A robot's harness runs through the middle of a joint and must never touch the motor shaft spinning round it. Depths run from the joint's output face.

- Clear passage: at least 24 mm.
- Output plate: 41.5 mm recess, 2 mm deep, eight M2 on a 36 mm circle. A 30 × 1 mm O-ring lies under it. A link covers the face, so nothing may stand out.
- Gear cam and motor shaft: 31 mm bore from 9 to 65 mm, 2,730 rpm rated, 3,640 rpm at peak.
- A lip seal for a 30 mm shaft, from 65.2 to 69.2 mm, turns with the motor. It is pushed on from the rear.
- Support bearing: 30 mm bore, from 75.8 to 79.8 mm.
- The rear cover ends at 80.6 mm.
- The passage turns with the output at 27 rpm rated, 36 rpm at peak. 1,000 a year are needed.

The outside is set by a 30 mm bearing and seal, and the bore by the harness. At 29.97 mm outside and 27 mm inside, the wall is 1.5 mm and the gap to the spinning shaft 0.5 mm. The rear bearing steadies the far end so that this gap stays open.

Flange and tube are one piece, turned from 6061-T6 tube in one chucking. It is 80.4 mm long and ends 0.2 mm inside the cover.

The seal's lip rubs at about 4.2 m/s at rated speed and 5.7 m/s at peak, which would wear bare aluminium. The track is hard anodised, then polished. The rear end has a ramp 1.4 mm long and 0.5 mm high, about 20°, so that the lip climbs on without being cut.

The 2 mm flange has eight countersinks of 4.6 mm, which keep the M2 heads below the face and leave 0.9 mm under the cone.

The part in CadQuery (millimetres):

```python
"""Cable tube."""

from math import cos, hypot, radians, sin
import cadquery as cq

BORE_D = 27
EDGE, LEAD = 0.3, 0.5  # broken edge, lead-in
RAMP_H, RAMP_L = 0.5, 1.4  # the 20 degree lead-in that a seal's lip climbs
SLIP = 0.03
CLEAR = {2: 2.4, 2.5: 2.9, 3: 3.4, 4: 4.5}
SINK = {2: 4.6, 2.5: 5.7}


def spaced(count, first=0):
    return [first + k * 360 / count for k in range(count)]


NOTCH_FIRST = 65
OUTPUT_HOLES_AT = spaced(16, NOTCH_FIRST + 11.25)
TUBE_D, TUBE_L, TUBE_FLANGE_D, TUBE_FLANGE_T = 30, 80.4, 41.5, 2
TUBE_PCD, TUBE_SINK = 36, SINK[2]
TUBE_SCREWS_AT = OUTPUT_HOLES_AT[::2]
TUBE_OUTSIDE = [(TUBE_FLANGE_D - SLIP, 0, 0.2), (TUBE_FLANGE_D - SLIP, TUBE_FLANGE_T, EDGE), (TUBE_D - SLIP, TUBE_FLANGE_T),
                (TUBE_D - SLIP, TUBE_L - RAMP_L), (TUBE_D - SLIP - 2 * RAMP_H, TUBE_L)]
TUBE_INSIDE = [(BORE_D, 0, LEAD), (BORE_D, TUBE_L, 0.2)]


def polar(r, angle):
    return r * cos(radians(angle)), r * sin(radians(angle))


def outline(corners):
    """Points (radius, z) round a closed section, with its chamfers."""
    points = []
    for k, (d, z, *cut) in enumerate(corners):
        if not cut:
            points.append((d / 2, z))
            continue
        for d1, z1, *_ in (corners[k - 1], corners[(k + 1) % len(corners)]):
            share = cut[0] / hypot((d1 - d) / 2, z1 - z)
            points.append((d / 2 + (d1 - d) / 2 * share, z + (z1 - z) * share))
    return points


# The flange's front face, seen from outside: y is reversed, so the angles are too
front = cq.Workplane(cq.Plane(origin=(0, 0, 0), xDir=(1, 0, 0), normal=(0, 0, -1)))

tube = (
    cq.Workplane("XZ")
    .polyline(outline(TUBE_OUTSIDE + TUBE_INSIDE[::-1]))
    .close()
    .revolve(360, (0, 0, 0), (0, 1, 0))
    .copyWorkplane(front)
    .pushPoints([polar(TUBE_PCD / 2, -a) for a in TUBE_SCREWS_AT])
    .cskHole(CLEAR[2], TUBE_SINK, 90)
)

result = tube
```
